Three of these at 120 degrees grip plain shanks from 3 to 16 mm in a keyless drill chuck, which makes 30,000 a year. Each slides with its back on a hard cone of 21 degrees half-angle, 24 mm across where it starts, 2 mm behind the nose face. A guide leads it in a slot 5.6 mm wide that opens to 7.4 mm in the outer 2.2 mm under the cone, and lifts it by those ledges when opening. A screw pushes on its rear end and pulls it back through a radial T-slot with a 3.4 mm neck, 2 mm deep, over an undercut 2 mm high with a 6 mm flat floor. That floor travels from 17.5 to 36 mm behind the nose, and there the jaw must stay within 22.5 mm of the axis. The worst push is 8.7 kN a jaw, on a 16 mm shank, amid chips and oil.

A hard edge that keeps its size in the quench points to O1 tool steel. The jaw has one section along its back, so I saw it from drawn flat bar, mill ribs, wedge and foot, then harden and grind. Jaws are ground in sets of three so that they close evenly.

The back slopes at 21 degrees and is crowned to a 12 mm radius. The cone's tightest curvature is 12 / cos 21° = 12.9 mm, so the jaw always bears along its middle and never on its edges. Ribs bring the 5.4 mm body to 7 mm in the outer 2 mm, for the guide to lift.

The shank meets a land 1 mm wide. Beside it the flanks fall away at 60 degrees to the jaw's centre plane. Square-edged jaws of this width would touch each other at 3.1 mm opening, before a 3 mm shank was held.

The jaw is 26.5 mm long. Its foot is 1.8 mm thick on a 3 mm neck, and a height of 13.5 mm keeps the heel inside its limit.

The part in FreeCAD (millimetres):

```python
"""Jaw. z runs rearward from the jaw's own tip, not from the chuck's nose face; x runs outward from the gripping land."""

import FreeCAD as App
import Part
from FreeCAD import Vector
from math import radians, sqrt, tan

SEAT_ANGLE = 21
JAW_TIP_H = 6.5
JAW_W = 5.4
RIB_W = 7
RIB_T = 2
BITE_W, BEVEL_ANGLE, CROWN_R = 1, 30, 12
JAW_L = 26.5
JAW_H = 13.5
FOOT_L, FOOT_NECK_L, FOOT_NECK_W = 1.8, 2.5, 3
BACK_PLANE = App.Placement(Vector(JAW_TIP_H, 0, 0), App.Rotation(Vector(0, 1, 0), SEAT_ANGLE))


def jaw_section():
    """The T-section square to the jaw's crowned back."""
    crown_x = sqrt(CROWN_R**2 - (RIB_W / 2)**2) - CROWN_R
    crown = Part.Arc(Vector(crown_x, -RIB_W / 2, 0), Vector(0, 0, 0),
                     Vector(crown_x, RIB_W / 2, 0)).toShape()
    sides = Part.makePolygon([
        Vector(crown_x, RIB_W / 2, 0), Vector(-RIB_T, RIB_W / 2, 0),
        Vector(-RIB_T, JAW_W / 2, 0), Vector(-JAW_L, JAW_W / 2, 0),
        Vector(-JAW_L, -JAW_W / 2, 0), Vector(-RIB_T, -JAW_W / 2, 0),
        Vector(-RIB_T, -RIB_W / 2, 0), Vector(crown_x, -RIB_W / 2, 0)])
    return Part.Face(Part.Wire([crown] + sides.Edges))


bevel = (RIB_W - BITE_W) / 2 * tan(radians(BEVEL_ANGLE))

# the gripping land lies on x = 0
profile = Part.makePolygon([Vector(x, y, 0) for x, y in (
    (0, -BITE_W / 2), (bevel, -RIB_W / 2), (JAW_H, -RIB_W / 2),
    (JAW_H, RIB_W / 2), (bevel, RIB_W / 2), (0, BITE_W / 2), (0, -BITE_W / 2))])
jaw = Part.Face(profile).extrude(Vector(0, 0, JAW_L))

back = jaw_section().translated(Vector(0, 0, -2 * JAW_L)).extrude(Vector(0, 0, 4 * JAW_L))
jaw = jaw.common(back.transformed(BACK_PLANE.toMatrix()))

# two grooves leave the T-foot
groove_w = (RIB_W - FOOT_NECK_W) / 2
groove_z = JAW_L - FOOT_L - FOOT_NECK_L
grooves = [Part.makeBox(2 * JAW_H, groove_w, FOOT_NECK_L, Vector(-JAW_H, y, groove_z))
           for y in (-RIB_W / 2, FOOT_NECK_W / 2)]
jaw = jaw.cut(grooves)

result = jaw.removeSplitter()
Part.show(result)
```
